The foot of a small robot arm carries the first joint and passes its wires, under 57 Nm of tipping and 56 Nm of twist. Heights count from the mounting face: below it are four M6 threads at 0°, 90°, 180° and 270° and two 5 mm dowels at 135° and 315°, 6 mm proud, all on a 110 mm circle of a 140 mm wide plate; above, the joint's spigot, 72.95 mm across, enters 10.5 mm from a top face at 94.9 mm and has six radial M4 threads at 89.45 mm, starting at 30°, whose heads a rubber band of 83 mm bore covers, while a housing turns at 95.4 mm. A cable socket with an M12 stem 14 mm long and a 14 mm collar enters radially at 45°, 9 mm up, and 200 bases are needed a year for indoor use with dust and splashes.

Nearly every surface is round, so it is turned from 6061 and then drilled; only the wells' outward openings are milled.

The foot is 128 mm across and 22 mm high at the rim. It sweeps in to an 86 mm neck with large radii. Four wells reach down to screw seats 10 mm above the face and open outward above 24 mm, so a key gets in from outside and no thin edge is left. Tipping of 57 Nm about the rim loads the worst screw with about 300 N, little for an M6.

Inside, a 92 mm hollow narrows to 71 mm, which leaves room for the wires. The socket's stem ends inside the wall, which is 17 mm thick there. The top is bored to 73 mm for the spigot. Outside, it is stepped down to 83.6 mm over 10.5 mm, so the band sits stretched over the sunk screw heads. The M12 hole has a flat spot face, 63 mm from the axis, for the socket's collar.

The part in FreeCAD (millimetres):

```python
"""Base."""

import math
import FreeCAD as App
import Part
from FreeCAD import Vector

UP = Vector(0, 0, 1)
CLEARANCE = {2: 2.4, 2.5: 2.9, 3: 3.4, 4: 4.5, 5: 5.5, 6: 6.6, 8: 9}
SUNK_HEAD = 2.24  # ISO 10642 head diameter over thread diameter
LEAD_IN = 0.4
SLIP = 0.05  # the dowel holes are so much wider than their dowels


def polar(radius, angle):
    return (radius * math.cos(math.radians(angle)), radius * math.sin(math.radians(angle)))


def circle_of(radius, count, start=0):
    return [polar(radius, start + 360 * k / count) for k in range(count)]


SHOULDER_HEIGHT = 151.9
SEAM_GAP = 0.5

# The joint module that stands on the base
BRANCH = 42.5  # radius of the branch
BRANCH_Z = 56.5
SPIGOT = 73  # diameter of the seam's pilot
BAND = 10.5  # width of the seam ring
SEAM_SCREW = 4
LIP = BRANCH - 0.7
SEAM_SCREW_Z = -BAND / 2 - 0.2

BASE_HEIGHT = SHOULDER_HEIGHT - BRANCH_Z - SEAM_GAP
BASE_RADIUS, BASE_RIM, BASE_NECK, BASE_HOLLOW, BASE_BOLT_SEAT, BASE_WELL = 64, 22, 78, 46, 10, 12
BASE_BOLTS, BASE_DOWELS = circle_of(55, 4), circle_of(55, 2, 135)
BASE_SOCKET_ANGLE = 45
BASE_SOCKET_Z = 9
BASE_SOCKET_SEAT = 63
BASE_THREAD = 12
BASE_DOWEL_DEPTH = 8


def half_section():
    """The (radius, z) outline of the base, with its chamfers and rounded corners."""
    neck = SPIGOT / 2 - 1
    outside = BRANCH + 0.5
    edge, rim_round, neck_round = 0.5, 30, 20
    slope = math.atan2(BASE_RADIUS - outside, BASE_NECK - BASE_RIM)
    sin, cos = math.sin(slope), math.cos(slope)
    half_sin, half_cos = math.sin(slope / 2), math.cos(slope / 2)

    # distances from the corners to the ends of their arcs
    a = rim_round * math.tan(slope / 2)
    b = neck_round * math.tan(slope / 2)

    rim_start = Vector(BASE_RADIUS, 0, BASE_RIM - a)
    rim_middle = Vector(BASE_RADIUS - rim_round * (1 - half_cos), 0, BASE_RIM - a + rim_round * half_sin)
    rim_end = Vector(BASE_RADIUS - a * sin, 0, BASE_RIM + a * cos)
    neck_start = Vector(outside + b * sin, 0, BASE_NECK - b * cos)
    neck_middle = Vector(outside + neck_round * (1 - half_cos), 0, BASE_NECK + b - neck_round * half_sin)
    neck_end = Vector(outside, 0, BASE_NECK + b)

    rest = Part.makePolygon([
        neck_end,
        Vector(outside, 0, BASE_HEIGHT),
        Vector(neck, 0, BASE_HEIGHT),
        Vector(neck, 0, BASE_NECK),
        Vector(BASE_HOLLOW, 0, 45),
        Vector(BASE_HOLLOW, 0, edge),
        Vector(BASE_HOLLOW + edge, 0, 0),
        Vector(BASE_RADIUS - edge, 0, 0),
        Vector(BASE_RADIUS, 0, edge),
        rim_start,
    ])
    edges = [
        Part.Arc(rim_start, rim_middle, rim_end).toShape(),
        Part.LineSegment(rim_end, neck_start).toShape(),
        Part.Arc(neck_start, neck_middle, neck_end).toShape(),
    ] + rest.Edges
    return Part.Face(Part.Wire(edges))


def bore(diameter, depth, top, out=UP):
    """A drill that enters at top, against the direction out."""
    return Part.makeCylinder(diameter / 2, depth, top - out * depth, out)


SEAM_SINK, SEAM_STEP = 0.25, 1.3


def seam_socket(part):
    """Machines the socket of a seam: pilot bore with its lead-in, rebate for the ring, and countersunk holes."""
    pilot = SPIGOT / 2
    part = part.cut(bore(SPIGOT, BAND + 1, Vector(0, 0, BASE_HEIGHT)))
    part = part.cut(Part.makeCone(pilot - LEAD_IN, pilot + LEAD_IN, 2 * LEAD_IN,
                                  Vector(0, 0, BASE_HEIGHT - 2 * LEAD_IN)))
    part = part.cut(make_ring(2 * LIP, 2 * BRANCH + 2, BAND + 1, BASE_HEIGHT - BAND))

    radius = SUNK_HEAD * SEAM_SCREW / 2 + SEAM_SINK + SEAM_STEP
    sink = radius - 0.5
    for angle in range(30, 360, 60):
        out = Vector(*polar(1, angle), 0)
        top = out * (LIP + SEAM_STEP) + Vector(0, 0, BASE_HEIGHT + SEAM_SCREW_Z)
        part = part.cut(Part.makeCone(0.5, radius, sink, top - out * sink, out))
        part = part.cut(bore(CLEARANCE[SEAM_SCREW], 7 + SEAM_STEP, top, out))
    return part


def make_ring(inside, outside, length, z):
    foot = Vector(0, 0, z)
    return Part.makeCylinder(outside / 2, length, foot).cut(Part.makeCylinder(inside / 2, length, foot))


def make_slot(x, y, z, height):
    """An upright slot, round at (x, y) and open outward."""
    center = Vector(x, y, z)
    out = Vector(x, y, 0).normalize() * (BASE_WELL / 2)
    side = Vector(-out.y, out.x, 0)
    far = Vector(1.4 * x, 1.4 * y, z)
    arc = Part.Arc(center + side, center - out, center - side).toShape()
    sides = Part.makePolygon([center - side, far - side, far + side, center + side])
    return Part.Face(Part.Wire([arc] + sides.Edges)).extrude(Vector(0, 0, height))


base = half_section().revolve(Vector(0, 0, 0), UP, 360)
base = seam_socket(base)

for x, y in BASE_BOLTS:
    top = Vector(x, y, BASE_NECK)
    base = base.cut(bore(BASE_WELL, BASE_NECK - BASE_BOLT_SEAT, top))
    base = base.cut(bore(CLEARANCE[6], BASE_NECK, top))
    # the wells open outward and leave no feather edge
    base = base.cut(make_slot(x, y, BASE_RIM + 2, BASE_NECK))

for x, y in BASE_DOWELS:
    base = base.cut(Part.makeCylinder(2.5 + SLIP / 2, BASE_DOWEL_DEPTH, Vector(x, y, 0)))

out = Vector(*polar(1, BASE_SOCKET_ANGLE), 0)
seat = out * BASE_SOCKET_SEAT + Vector(0, 0, BASE_SOCKET_Z)
base = base.cut(bore(BASE_THREAD, 20, seat, out))
base = base.cut(Part.makeCylinder(BASE_THREAD / 2 + 2, 2, seat, out))

result = base.removeSplitter()
Part.show(result)
```
